- Closes the battery bay of a robotic lawn mower from below and holds the battery up in its socket.
- Datum: the faces of six M4 inserts, z up, origin in the middle of the bay. The inserts lie at (±47.4, 0) and (±22, ±51.4) mm.
- The bay's rim is a wall 1.8 mm thick that ends at z = 2.5. Its middle line measures 78 x 86 mm, with 8 mm corners.
- A silicone gasket, 3 mm wide and 3.2 mm high when free, seals against that rim.
- The battery's underside is at z = 2. It stands on two foam pads of 60 x 20 mm, 3 mm thick when free, at y = ±18.
- Load: 7 N from the battery, 14 N in a jerk, plus gasket and foam.
- Caster wheels sweep past 21 mm below the datum. Their stems come within 9 mm of it at y = ±57.
- IP66, wet grass, hose water.
- 100,000 a year.

The hatch must press a gasket evenly with only six screws, so stiffness decides. I mould it in PP-GF30, which is stiff and doesn't mind water.

The 2.8 mm plate lies directly on the insert faces. Tightening therefore ends on a solid stop, and the gasket is always squeezed from 3.2 to 2.5 mm. Two walls, 3 mm high, keep the gasket in a groove about 3.5 mm wide and reach 0.5 mm past the rim.

Between the screws the plate would bow away from the gasket. A rib 5 mm deep runs round underneath, right below the gasket line. Three cross ribs, 4 mm deep, stiffen the middle, where the battery's pads press.

Six rounded lugs, 11 mm wide, reach out to the screws, so the plate itself needs to be only a little larger than the bay. Their 4.5 mm holes leave play for the moulding tolerances.

The part in FreeCAD (millimetres):

```python
"""Hatch, drawn where it sits in the mower: the brief's origin lies at (261, 0, 101.5) here, and z points up in both."""

import FreeCAD as App
import Part
from FreeCAD import Vector
from math import cos, radians, sin, tan

DRAFT = 1.0
GASKET = (3, 3)
BAY, BAY_SIZE, BAY_Z, BAY_CORNER = (261, 0), (78, 86), 104, 8  # on the middle of its wall
HATCH_Z, HATCH_T, HATCH_REACH = BAY_Z - 2.5, 2.8, 8.4
HATCH_SIDES = [(0, BAY_SIZE[0] / 2, 0), (180, BAY_SIZE[0] / 2, 0), *((turn, BAY_SIZE[1] / 2, along) for turn in (90, 270) for along in (-22, 22))]  # turn, wall, way along it


def lean(height, draft=DRAFT):
    """What a drafted wall gains or loses over a height."""
    return abs(height) * tan(radians(draft))


def outline(centre, size, radius, grow, z):
    """A wire round an oblong at height z, counter-clockwise, rounded and grown outward."""
    r = radius + grow if radius else 0
    x, y = size[0] / 2 + grow - r, size[1] / 2 + grow - r
    corners = [Vector(centre[0] + a * x, centre[1] + b * y, z) for a, b in ((1, 1), (-1, 1), (-1, -1), (1, -1))]
    if not r:
        return Part.makePolygon(corners + corners[:1])
    arcs = []
    for k, corner in enumerate(corners):
        angles = [radians(90 * k + t) for t in (0, 45, 90)]
        arcs.append([corner + Vector(r * cos(t), r * sin(t), 0) for t in angles])
    edges = []
    for k, arc in enumerate(arcs):
        edges.append(Part.LineSegment(arcs[k - 1][2], arc[0]).toShape())
        edges.append(Part.Arc(*arc).toShape())
    return Part.Wire(edges)


def block(centre, size, radius, foot, tip, grow=0, draft=DRAFT):
    """An outline at height foot, drawn to height tip and narrowing by the draft."""
    base = outline(centre, size, radius, grow, foot)
    if not draft:
        return Part.Face(base).extrude(Vector(0, 0, tip - foot))
    end = outline(centre, size, radius, grow - lean(tip - foot, draft), tip)
    return Part.makeLoft([base, end], True, True)


def rib(centre, size, foot, tip, draft=0.6):
    """An upright rib, of full size at height foot."""
    return block(centre, size, 0, foot, tip, draft=draft)


def fence(centre, size, radius, foot, tip, inner, outer, draft=DRAFT):
    """A wall round an outline, between two offsets from it at height tip; it thickens toward height foot."""
    spread = lean(tip - foot, draft)
    return block(centre, size, radius, foot, tip, outer + spread, draft).cut(block(centre, size, radius, tip, foot, inner, draft))


def hatch_sides():
    """A place on the bay's wall for each of the hatch's screws; x points outward."""
    return [
        App.Placement(Vector(*BAY, 0), App.Rotation(Vector(0, 0, 1), turn)) * App.Placement(Vector(wall, along, 0), App.Rotation())
        for turn, wall, along in HATCH_SIDES
    ]


def hatch_screws():
    return [place.multVec(Vector(HATCH_REACH, 0, 0)) for place in hatch_sides()]


top = HATCH_Z
plate = block(BAY, BAY_SIZE, BAY_CORNER, top - HATCH_T, top, 4.5, 0)
tab = block((HATCH_REACH - 3, 0), (17, 11), 5, top - HATCH_T, top, draft=0)
parts = [tab.transformed(place.toMatrix()) for place in hatch_sides()]
parts += [fence(BAY, BAY_SIZE, BAY_CORNER, top, top + 3, inner, inner + 1.4) for inner in (-GASKET[0] / 2 - 1.7, GASKET[0] / 2 + 0.3)]
parts.append(fence(BAY, BAY_SIZE, BAY_CORNER, top - 1, top - HATCH_T - 5, -1, 1))  # keeps the gasket pressed between the screws
parts += [rib((BAY[0] + x, BAY[1]), (2.2, BAY_SIZE[1]), top - 1, top - HATCH_T - 4) for _, _, x in HATCH_SIDES[-2:]]
parts.append(rib(BAY, (BAY_SIZE[0], 2.2), top - 1, top - HATCH_T - 4))
hatch = plate.multiFuse(parts).removeSplitter()

holes = [Part.makeCylinder(4.5 / 2, 4, Vector(at.x, at.y, top - 3)) for at in hatch_screws()]
hatch = hatch.cut(Part.makeCompound(holes)).removeSplitter()

result = hatch
Part.show(result)
```
